Shaft of a small servo motor. Stations run rearward from the front face of its front bearing.
- Front bearing, 12 x 24 x 6, at 0 to 6: fixes the shaft axially both ways.
- Rear bearing, 8 x 22 x 7, at 42.5 to 49.5: free to slide in its housing.
- Ring magnet, 24.1 mm bore, 28.5 mm outside, at 10 to 40. It has eight poles and needs steel inside it to carry the flux.
- Oil seal for a 12 mm shaft at -5.5 to -1.5.
- Pinion: shank 7.03 mm, 8 mm long, pressed in from the front, shoulder at -9.
- Encoder: 6 mm hollow shaft from 54, with its inner seat at 61, clamped by a central M3 screw that reaches 7 mm in.
- Stator bore 30 mm.
- 1.9 N m peak, 6,000 rpm; the pinion must run true to the bearings.
- 3,000 a year.

Everything sits on one axis, so this is a turned piece, 70 mm long, in 42CrMo4. That steel also carries the magnet's flux, so the 24 mm core is solid and needs no laminations or sleeve. The magnet slides on from the front with 0.05 mm of bond all round, up to a 27 mm collar.

The front bearing sits between a 14.5 mm shoulder and a circlip in an 11.5 mm groove. Journals are ground 0.005 mm over size, to 12.005 and 8.005 mm. The pinion's 7 mm bore is finished in the same holding, which keeps it true to them. It is 9 mm deep, so the shank never bottoms. Where the groove lies over it, the wall is 2.25 mm, and 1.9 N m gives only 7 MPa of shear.

The seal's lip would wear a soft shaft at 3.8 m/s, so its track is induction-hardened. The rear end has a 5.99 mm stub for the encoder and an M3 thread 8 mm deep.

CAD program (FreeCAD, mm):

```python
"""Rotor shaft. Its front end is z = 0, which is station -9 in the brief; the stations below read 62 more than the brief's."""

import math
import FreeCAD as App
import Part
from FreeCAD import Vector

LEAD, BREAK = 0.5, 0.3  # lead-in chamfer, broken edge
JOURNAL_GRIP = 0.005
IN_SUN_SHANK = 7
IN_SUN_END_Z = 61
SHAFT_Z, SHAFT_D, SHAFT_SHOULDER_D, SHAFT_END_Z = 53, 12, 14.5, 123
FIXED_W = 6
FIXED_Z = 62
LOOSE_BORE = 8
LOOSE_W = 7
LOOSE_Z = 104.5
SHAFT_CLIP_GROOVE = 11.5
SHAFT_CLIP_T = 1
CLIP_PLAY = 0.1
CORE_D, CORE_STOP_D, CORE_STOP_W = 24, 27, 1
ENCODER_STUB_D, ENCODER_THREAD, ENCODER_THREAD_DEPTH = 6, 3, 8
STACK_Z, SHEETS, SHEET_T = 72, 60, 0.5
STACK_L = SHEETS * SHEET_T
STACK_END_Z = STACK_Z + STACK_L
FIXED_JOURNAL = SHAFT_D + JOURNAL_GRIP
LOOSE_JOURNAL = LOOSE_BORE + JOURNAL_GRIP
BORE_CLIP_Z = FIXED_Z + FIXED_W
SHAFT_CLIP_Z = FIXED_Z - SHAFT_CLIP_T
SHAFT_OUTSIDE = [
    (SHAFT_D - 1.2, SHAFT_Z), (SHAFT_D, SHAFT_Z + 1.5), (SHAFT_D, SHAFT_CLIP_Z - CLIP_PLAY), (SHAFT_CLIP_GROOVE, SHAFT_CLIP_Z - CLIP_PLAY), (SHAFT_CLIP_GROOVE, FIXED_Z),
    (FIXED_JOURNAL, FIXED_Z), (FIXED_JOURNAL, BORE_CLIP_Z), (SHAFT_SHOULDER_D, BORE_CLIP_Z), (SHAFT_SHOULDER_D, STACK_Z), (CORE_D, STACK_Z, BREAK), (CORE_D, STACK_END_Z),
    (CORE_STOP_D, STACK_END_Z), (CORE_STOP_D, STACK_END_Z + CORE_STOP_W, BREAK), (LOOSE_BORE + 3, STACK_END_Z + CORE_STOP_W), (LOOSE_BORE + 3, LOOSE_Z),
    (LOOSE_JOURNAL, LOOSE_Z), (LOOSE_JOURNAL, LOOSE_Z + LOOSE_W + 1, LEAD), (ENCODER_STUB_D - 0.01, LOOSE_Z + LOOSE_W + 1), (ENCODER_STUB_D - 0.01, SHAFT_END_Z, BREAK)]
SUN_BORE_DEPTH = IN_SUN_END_Z + 1 - SHAFT_Z
PITCH = {2.5: 0.45, 3: 0.5, 4: 0.7, 5: 0.8, 6: 1}


def corners(outside, bore=None):
    """The closed half section as (diameter, station), with its chamfers; without a bore it is solid to the axis."""
    loop = [*outside, *reversed(bore or [(0, outside[0][1]), (0, outside[-1][1])])]
    points = []
    for before, (d, z, *size), after in zip(loop[-1:] + loop, loop, loop[1:] + loop[:1]):
        for other in (before, after) if size else ():
            share = size[0] / math.hypot((other[0] - d) / 2, other[1] - z)
            points.append((d + (other[0] - d) * share, z + (other[1] - z) * share))
        points += [] if size else [(d, z)]
    return points


def half_section(outside, bore=None, datum=0):
    """The face that a turned piece is revolved from; the station datum becomes its z = 0."""
    points = [Vector(d / 2, 0, z - datum) for d, z in corners(outside, bore)]
    return Part.Face(Part.makePolygon(points + points[:1]))


def drill_depth(d, depth):
    """How deep the full diameter of the tap drill goes under a thread of that depth."""
    return depth + 2.5 * PITCH[d]


def blind_hole(d, depth, drill_d=None, drilled=None):
    """A tapped or reamed hole from z = 0 down, over its drilled hole and the drill's 140 degree point."""
    drill_d, drilled = drill_d or d - PITCH[d], drilled or drill_depth(d, depth)
    point = drill_d / 2 * math.tan(math.radians(20))
    section = half_section([(drill_d, -drilled), (drill_d, -depth), (d, -depth), (d, -0.2), (d + 0.4, 0)], [(0, -drilled - point), (0, 0)])
    return section.revolve(Vector(0, 0, 0), Vector(0, 0, 1), 360)


def reamed_hole(d, depth, under=0):
    return blind_hole(d - under, depth, d - 0.2, depth + 0.6)


shaft = half_section(SHAFT_OUTSIDE, datum=SHAFT_Z).revolve(Vector(0, 0, 0), Vector(0, 0, 1), 360)

sun_bore = reamed_hole(IN_SUN_SHANK, SUN_BORE_DEPTH)
sun_bore.rotate(Vector(0, 0, 0), Vector(1, 0, 0), 180)
shaft = shaft.cut(sun_bore)

encoder_hole = blind_hole(ENCODER_THREAD, ENCODER_THREAD_DEPTH)
encoder_hole.translate(Vector(0, 0, SHAFT_END_Z - SHAFT_Z))
shaft = shaft.cut(encoder_hole)

result = shaft
Part.show(result)
```
